Lever for a panel switch: upright at 0, turned 45° left for 1 and 45° right for 2. Heights are from the front frame's face on a 5 mm panel; on a 1 mm panel that face lies 4 mm further back.

- **Shaft:** 6 mm square steel, ending at 13 mm, with an M3 thread in its end. An M3 x 8 screw with a 1 mm lock washer holds the lever; its head is 5.6 mm across.
- **Torque:** turning takes up to 2.5 N·m. People lean on it at the ends with 6 N·m.
- **Room:** up to 30 mm high, and inside the 64 mm square of the frame.
- **Legend plate:** cover its 24.2 mm raised ring.
- **Pointer:** a glued inlay, 3.4 x 10.5 x 1 mm, at the upper end, facing up and forward.
- **Tooling:** a mould with a side slide is allowed.
- **Quantity:** 50,000 a year, for damp rooms at -25 to +40 °C.

Hand force sets the length. The lever runs from 17.5 mm above the axis to 30 mm below it, so 2.5 N·m takes 2.5 / 0.0475 = 53 N at each end. The 30 mm tail stays inside the frame's 32 mm half-width. At 25 mm high it is 5 mm under the limit.

The socket carries the worst load. It is 13 mm deep and 6.1 mm square at its inner end; the 0.5° draft opens it to 6.3 mm towards the mouth. Spread evenly over half of each face, 6 N·m presses with 6,000 / (4 x 12.3 x 3 x 1.5) = 27 MPa. Glass-filled nylon is chosen for that; the corners see more, and so does the inner end, where the straight shaft bears first: if only half the depth bears, it is 2 x 27 = 54 MPa. So the socket needs a test.

The screw bears on 2.5 mm of plastic above the shaft and reaches 8 - 1 - 2.5 = 4.5 mm into the thread. Its head lies sunk in a 5.9 mm hole.

A 35 mm skirt covers the ring. The handle is moulded and cored from behind to walls near 2 mm. The pointer's seat lies on the sloping nose, where it would lock in a straight-opening mould, so it takes the slide.

CAD program (CadQuery, mm):

```python
"""Handle."""

import math
import cadquery as cq

DRAFT = 0.5
WALL = 2
PLAY = 0.1
LEAD = 0.4  # lead-in of what is pushed together blind
PLATE = 64
SKIRT_R, SKIRT_H, EDGE = 17.5, 6, 0.8
HANDLE_H, LEVER_ROOT, LEVER_TOP, TAIL, TAIL_TIP, TAIL_Z = 25, 13, 9, 30, 28.5, 8
KNEE_Z, NOSE_Y, SCREW_HOLE = 9.5, 9, 5.9
POINTER_W, POINTER_L, POINTER_T, POINTER_AT = 3.4, 10.5, 1, 11
SOCKET_Z = 13
HANDLE_SEAT = 15.5
HANDLE_HUB = 10
SHAFT = 6
SHAFT_TAP = 3
SQUARE = SHAFT + PLAY
NOSE = cq.Location(
    (0, NOSE_Y, HANDLE_H), (1, 0, 0), -math.degrees(math.atan2(HANDLE_H - KNEE_Z, SKIRT_R - NOSE_Y))
) * cq.Location((0, POINTER_AT, 0))


def turned(points):
    """Revolves an outline (radius, z) about Z."""
    return cq.Workplane("XZ").polyline(points).close().revolve(360, (0, 0), (0, 1))


def shaft_seat(z):
    """The square seat on the shaft, narrowest at z, with a lead-in at its mouth."""
    mouth = SQUARE + 2 * z * math.tan(math.radians(DRAFT))
    seat = cq.Workplane("XY").rect(mouth, mouth).extrude(z, taper=DRAFT)
    lead = cq.Workplane("XY").rect(SQUARE + 2.5 * LEAD, SQUARE + 2.5 * LEAD).extrude(2 * LEAD, taper=30)
    return seat.union(lead)


def wedge(side, inset):
    """The lever's tapering section over a side outline (y, z), inset from its flanks."""
    slope = (LEVER_ROOT - LEVER_TOP) / 2 / (HANDLE_H - SKIRT_H)
    bottom = LEVER_TOP / 2 + HANDLE_H * slope - inset
    top = bottom - (HANDLE_H + 1) * slope
    section = (
        cq.Workplane("XZ")
        .polyline([(-bottom, 0), (bottom, 0), (top, HANDLE_H + 1), (-top, HANDLE_H + 1)])
        .close()
        .extrude(PLATE, both=True)
    )
    return cq.Workplane("YZ").polyline(side).close().extrude(LEVER_ROOT, both=True).intersect(section)


def make_pointer(play=0):
    """The inlay by which the position is read."""
    top = (POINTER_L + play) / 2
    bottom = top - POINTER_T / math.tan(math.radians(60))
    return (
        cq.Workplane("YZ")
        .polyline([(-top, 0), (-bottom, -POINTER_T), (bottom, -POINTER_T), (top, 0)])
        .close()
        .extrude((POINTER_W + play) / 2, both=True)
    )


root, roof, hub, inner = SKIRT_H - EDGE, HANDLE_H - WALL, HANDLE_HUB / 2, SKIRT_R - WALL - 0.8

# the skirt's round runs up into the nose; the tail stands clear of the plate
reach = turned([
    (0, root), (SKIRT_R, root), (SKIRT_R, TAIL_Z),
    (SKIRT_R - 0.5, TAIL_Z + HANDLE_H), (0, TAIL_Z + HANDLE_H),
]).union(
    cq.Workplane("XY", origin=(0, -TAIL, TAIL_Z)).box(PLATE, 2 * TAIL, HANDLE_H, centered=(True, True, False))
)

lever = (
    wedge([(-TAIL - 0.5, 2), (SKIRT_R + 1, 2), (SKIRT_R + 1, KNEE_Z - (HANDLE_H - KNEE_Z) / (SKIRT_R - NOSE_Y)),
           (NOSE_Y, HANDLE_H), (-TAIL_TIP, HANDLE_H)], 0)
    .edges("not <Z")
    .fillet(EDGE)
    .intersect(reach)
)

bend = EDGE * math.sqrt(0.5)
skirt = (
    cq.Workplane("XZ")
    .moveTo(SKIRT_R - EDGE, SKIRT_H)
    .lineTo(0, SKIRT_H)
    .lineTo(0, 0)
    .lineTo(SKIRT_R - PLAY, 0)
    .lineTo(SKIRT_R, root)
    .threePointArc((SKIRT_R - EDGE + bend, root + bend), (SKIRT_R - EDGE, SKIRT_H))
    .close()
    .revolve(360, (0, 0), (0, 1))
)
handle = lever.union(skirt)

# cored from behind
handle = handle.cut(turned([
    (hub + 1.2, 0), (SKIRT_R - WALL, 0), (SKIRT_R - WALL - PLAY, SKIRT_H - WALL), (hub + 1.3, SKIRT_H - WALL),
]))
for side in ([(hub, 0), (inner, 0), (inner - 0.2, KNEE_Z - 1), (NOSE_Y - 2.4, roof), (hub + 0.3, roof)],
             [(-inner, 0), (-hub, 0), (-hub - 0.3, roof), (0.3 - inner, roof)],
             [(WALL - TAIL, TAIL_Z), (-SKIRT_R - 0.3, TAIL_Z), (-SKIRT_R - 0.5, roof), (WALL - TAIL_TIP, roof)]):
    handle = handle.cut(wedge(side, WALL))

handle = handle.cut(shaft_seat(SOCKET_Z))
screw_r, tap_r = SCREW_HOLE / 2, (SHAFT_TAP + 0.4) / 2
screw_mouth = screw_r + (HANDLE_H - HANDLE_SEAT) * math.tan(math.radians(DRAFT))
handle = handle.cut(turned([
    (0, SOCKET_Z), (tap_r, SOCKET_Z), (tap_r, HANDLE_SEAT),
    (screw_r, HANDLE_SEAT), (screw_mouth, HANDLE_H), (0, HANDLE_H),
]))

handle = handle.cut(cq.Workplane(obj=make_pointer(PLAY).val().moved(NOSE)))
# well for the glue and the pointer's gate
well = cq.Workplane("XZ", origin=NOSE.toTuple()[0]).circle(1).extrude(3.7 / 2, both=True)

result = handle.cut(well)
```
